This part joins the vertical axis of a laser cutting head to the saddle that carries it along a beam. 200 a year.

Datum: saddle's vertical centre line (x 0) and mid-height of the saddle's seat (z 0), in mm.

- Saddle seat: 158 wide but only 20 high, with M6 threads at x ±14 and ±72, and 6 mm dowels at x ±43, all at z 0. Below it the beam stands 2 behind the seat's plane.
- Four size 15 guide blocks go on the front at x ±48, z -57 and 35, with M4 threads on 26 x 26.
- The ball screw's supports also go on the front, its axis 22 before that face: upper support 60 wide, M6 at x ±23, z 91 and 104; lower one M6 at x ±23, z -85. Peak thrust 1026 N.
- The screw's nut housing, x ±23, travels past the front at a distance of 3.
- A limit sensor M8 x 1 looks forward at x 0, z 70.

Guides and screw must be parallel, so they share one flat face. I mill a plate from 6061-T6, 14 mm thick, with both faces finished, and leave it bare, because the axis is earthed through its seats. It rides on the moving axis, where steel would weigh nearly three times as much.

The plate is 158 mm wide like the seat and 205 mm high. Only the upper screw support reaches higher, so a tongue 64 mm wide goes on for another 31 mm. The thrust bends it most: 1026 N x (22 + 7) mm over (64 - 12) x 14² / 6 mm³ is 18 MPa at the support's threads.

Screw heads may not stand out on either side. In front, the nut housing passes the two inner M6 heads at 3 mm, so all four to the saddle are sunk 6.5 mm. At the back, the beam is 2 mm behind the lower guide blocks' M4 heads, so these are sunk too, and the upper ones like them.

The seat is low, so its screws resist twisting mainly by their spread of 144 mm. Two dowels, 86 mm apart, keep the axis upright.

The model, in build123d:

```python
"""Z plate, drawn from the middle of its front face's lower edge, 123 mm below the middle of the saddle's seat; y points forward."""

from build123d import *

NX = (-1, 0, 0)
PY = (0, 1, 0)
NY = (0, -1, 0)
PZ = (0, 0, 1)
NZ = (0, 0, -1)
CUT = Mode.SUBTRACT
CLEARANCE = {2.5: 2.9, 3: 3.4, 4: 4.5, 5: 5.5, 6: 6.6, 8: 9, 10: 11, 16: 18}
COUNTERBORE = {3: 6.5, 4: 8, 5: 10, 6: 11, 8: 15}


def pair(half, centre=0):
    return (centre - half, centre + half)


def grid(xs, ys, zs):
    xs, ys, zs = (v if isinstance(v, (list, tuple)) else [v] for v in (xs, ys, zs))
    return [(x, y, z) for x in xs for y in ys for z in zs]


def within(frames, points):
    """The points, as they lie when drawn in each of the frames."""
    return [tuple((frame * Pos(p)).position) for frame in frames for p in points]


def frame(at, x, z):
    return Plane(at, x_dir=x, z_dir=z).location


BLOCK = {20: (30, 4.6, 44, 77.5, 50.5, 36, 32, 6), 15: (28, 4.3, 34, 61.4, 39.4, 26, 26, 5)}
SUPPORT = {20: (88, 60, 34, 50, 52, 70, 8, 35, 19, 47, 26, (20, 42, 12)), 10: (60, 39, 22, 32.5, 34, 46, 6, 25, 13, 34, 20, (8, 22, 7))}
SADDLE_W = 158
Z_PLATE_T = 14
Z_PLATE_H = 205
Z_RAILS = pair(48)
Z_BLOCKS = (66, 158)
Z_SCREW_Y = 22
Z_SHOULDER = 206
Z_THREAD = 164.5
Z_PLATE_HOLES, Z_PLATE_DOWELS = grid((-72, -14, 14, 72), 0, 123), grid(pair(43), 0, 123)
SLIDE_Y = (28, 45, 57)
Z_LIMIT = (0, -Z_PLATE_T, 193)
Z_DRIVE = frame((0, Z_SCREW_Y, Z_SHOULDER), NX, NZ)
Z_BLOCK_SEATS = [frame(p, PZ if p[0] > 0 else NZ, NY) for p in grid(Z_RAILS, SLIDE_Y[0], Z_BLOCKS)]


def block(x, y, z, mode=Mode.ADD):
    with Locations((min(x), min(y), min(z))):
        Box(abs(x[1] - x[0]), abs(y[1] - y[0]), abs(z[1] - z[0]), align=Align.MIN, mode=mode)


def rods(places, way, d, length, mode=Mode.ADD):
    with Locations(*[Plane(p, z_dir=way) for p in places]):
        Cylinder(d / 2, length, align=(Align.CENTER, Align.CENTER, Align.MIN), mode=mode)


def holes(places, way, d, depth):
    rods(places, way, d, depth, CUT)


def counterbored(places, way, thread, depth, sink):
    holes(places, way, CLEARANCE[thread], depth)
    holes(places, way, COUNTERBORE[thread], sink)


def block_holes(size, rise=0):
    top, *_, along, across, _ = BLOCK[size]
    return grid(pair(along / 2), pair(across / 2), top + rise)


def fixed_support_holes(size, rise=0):
    _, _, axis, _, _, across, _, length, along, *_ = SUPPORT[size]
    return grid(pair(across / 2), rise - axis, pair(along / 2, -2 - length / 2))


def free_support_holes(size, rise=0):
    _, _, axis, _, _, across, *_, bearing = SUPPORT[size]
    return grid(pair(across / 2), rise - axis, bearing[2] / 2)


with BuildPart() as plate:
    block(pair(SADDLE_W / 2), (-Z_PLATE_T, 0), (0, Z_PLATE_H))
    block(pair(32), (-Z_PLATE_T, 0), (0, Z_SHOULDER + 30))
    fillet(plate.edges().filter_by(Axis.Y).sort_by_distance((0, 0, Z_PLATE_H))[:2], 8.5)
    holes(Z_PLATE_DOWELS, NY, 6, Z_PLATE_T)
    holes([Z_LIMIT], PY, 8, Z_PLATE_T)
    counterbored(Z_PLATE_HOLES, NY, 6, Z_PLATE_T, 6.5)
    counterbored(within(Z_BLOCK_SEATS, block_holes(15, Z_PLATE_T)), PY, 4, Z_PLATE_T, 6.5)
    holes(within([Z_DRIVE], fixed_support_holes(10)) + within([Z_DRIVE * Pos(0, 0, Z_THREAD)], free_support_holes(10)), NY, 6, Z_PLATE_T)

result = plate.part
```
